Someone will catch the motor's lead with a sleeve one day. This part takes that tug before it reaches the plug.

Origin: a 3 mm peg hole in the rig's plate; z is up from the plate's top.
- The lead is flat: three wires of 1.2 mm side by side. It passes on edge, along y, with its middle wire at x = 0, z = 5.5.
- The plate has an M2.5 thread, 5 mm deep, at x = −7. The plate's edge is at x = 5.
- The lead is pressed in by hand from above, with its plug connected, and comes out the same way.
- Insulation must not be cut.
- Damp room air; 20 a year.

A plain slot does the work. It is 1 mm wide for a lead 1.2 mm thick, so it squeezes the insulation by 0.2 mm and holds by friction. The grip is still to be tested with a tug. The slot is open at the top for pressing the lead in, and its upper edges are chamfered by 0.5 mm, so they don't cut. A sideways tug bends the insulation over the four upright edges, where the lead leaves the post, and sharp ones could cut it. They need a radius of 0.5 mm, and have 0.6, so that the chamfer can run round them. That leaves 6.4 mm of the slot's 7.9 mm length at its full grip.

The lead fills z = 3.7 to 7.3. The slot starts at 3.1, and the post ends at 9, so all three wires are held. The post is 8 mm across, which keeps it 1 mm inside the plate's edge.

A 3 mm ear takes the screw, and a 2.8 mm peg under the post stops the clip from turning.

It is resin printed, since 20 small clips a year don't pay for a mould. Printed upright, it needs no support in the slot.

The model, in CadQuery:

```python
"""Lead clip."""

import cadquery as cq

EAR_W = 8
EAR_T = 3
PEG_D = 2.8
PEG_H = 2.5
PEG_LEAD_IN = 0.5
FIXING_HOLE_D = 2.9
CLIP_H = 9
CLIP_SCREW_X = -7
CLIP_LEAD_Z = 5.5
CLIP_SLOT_W = 1
CLIP_SLOT_R = 0.6  # at the slot's ends, for the insulation; larger than the chamfer that runs round it
LEAD_D = 1.2
CLIP_SLOT_FLOOR = CLIP_LEAD_Z - 2 * LEAD_D


def pegs(places):
    return (
        cq.Workplane("XY")
        .pushPoints(places)
        .circle(PEG_D / 2)
        .extrude(-PEG_H)
        .faces("<Z")
        .edges()
        .chamfer(PEG_LEAD_IN)
    )


ear = (
    cq.Workplane("XY")
    .moveTo(CLIP_SCREW_X / 2, 0)
    .slot2D(EAR_W - CLIP_SCREW_X, EAR_W)
    .moveTo(CLIP_SCREW_X, 0)
    .circle(FIXING_HOLE_D / 2)
    .extrude(EAR_T)
)
post = cq.Workplane("XY").circle(EAR_W / 2).extrude(CLIP_SLOT_FLOOR)

# the post on both sides of the slot
slot = cq.Workplane("XY").rect(CLIP_SLOT_W, 2 * EAR_W).extrude(CLIP_H + 1)
jaws = (
    cq.Workplane("XY", origin=(0, 0, CLIP_SLOT_FLOOR))
    .circle(EAR_W / 2)
    .extrude(CLIP_H - CLIP_SLOT_FLOOR)
    .cut(slot)
    .edges("|Z")
    .edges(cq.selectors.BoxSelector((-CLIP_SLOT_W, -EAR_W, 0), (CLIP_SLOT_W, EAR_W, CLIP_H)))
    .fillet(CLIP_SLOT_R)
    .faces(">Z")
    .edges()
    .chamfer(PEG_LEAD_IN)
)

result = ear.union(post).union(jaws).union(pegs([(0, 0)]))
```
